A long shaft links two belt drives and must lift out sideways without moving either of them. Each end lies in a half shell, and this part closes the shell.

- Shaft end: 15.98 mm diameter. Its key sits in the half shell, not in this part.
- Half shell: 29.8 mm outside diameter, 13.5 mm long, cut off at the shaft's centre plane, with a shoulder at its inner end.
- Threads in the shell: two M4, 22 mm apart across the shaft, 6.5 mm from the shell's free end.
- Torque: 9 Nm, reversing many times a minute, without play; 23 Nm in an emergency stop.
- A fixed plate stands 24 mm from the shaft's centre.

Each gantry has two, so 200 are made a year.

A key alone would knock under reversing torque, so the cap has to grip the shaft. It is a ring turned from C45, 29.8 mm outside and 16 mm inside, then cut to less than half. Its flat stops 0.5 mm short of the centre plane. The screws therefore press it on the shaft before it can meet the shell.

Two M4 screws of class 12.9 at 4.5 Nm pull about 5.6 kN each; class 8.8 would yield at that torque. With a friction of 0.12 the grip holds roughly 2 × 5,600 × 0.12 × 0.016 = 22 Nm, well above the 9 Nm of normal moves. In an emergency stop the key takes the rest.

The heads seat 5.5 mm from the centre plane, which leaves 5 mm of steel under them. Their outer edges stand slightly out of the round, to a radius of about 17 mm, still well inside the 24 mm.

At 13 mm long the cap keeps 0.5 mm from the shell's shoulder, so it cannot jam there.

CAD program (FreeCAD, mm):

```python
"""Hub cap. Lies on the -x side of the journal, with its outer end toward -z."""

import FreeCAD as App
import Part
from FreeCAD import Vector

LEAD_IN = 0.5
SHAFT_END_D = 29.8
SOCKET_D = 16
CAP_L = 13
CAP_GAP = 0.5
CAP_SEAT = 5.5
CAP_SCREWS = 22
CAP_HOLE = 4.3
COUNTERBORE = {4: 7.5, 5: 9.5, 6: 11}

X = Vector(1, 0, 0)


def sunk(d, depth, at):
    return Part.makeCylinder(d / 2, depth, at, X)


part = Part.makeCylinder(SHAFT_END_D / 2, CAP_L, Vector(0, 0, -CAP_L / 2))
end_edges = [e for e in part.Edges if abs(e.BoundBox.ZMax + CAP_L / 2) < 0.01]
part = part.makeChamfer(LEAD_IN, end_edges)

cuts = [
    Part.makeCylinder(SOCKET_D / 2, 2 * CAP_L, Vector(0, 0, -CAP_L)),
    Part.makeBox(SHAFT_END_D, 2 * SHAFT_END_D, 2 * CAP_L, Vector(-CAP_GAP, -SHAFT_END_D, -CAP_L)),
]
for side in (-1, 1):
    at = Vector(-SHAFT_END_D / 2, side * CAP_SCREWS / 2, 0)
    cuts.append(sunk(CAP_HOLE, SHAFT_END_D / 2, at))
    cuts.append(sunk(COUNTERBORE[4], SHAFT_END_D / 2 - CAP_SEAT, at))

for tool in cuts:
    part = part.cut(tool)

result = part.removeSplitter()
Part.show(result)
```
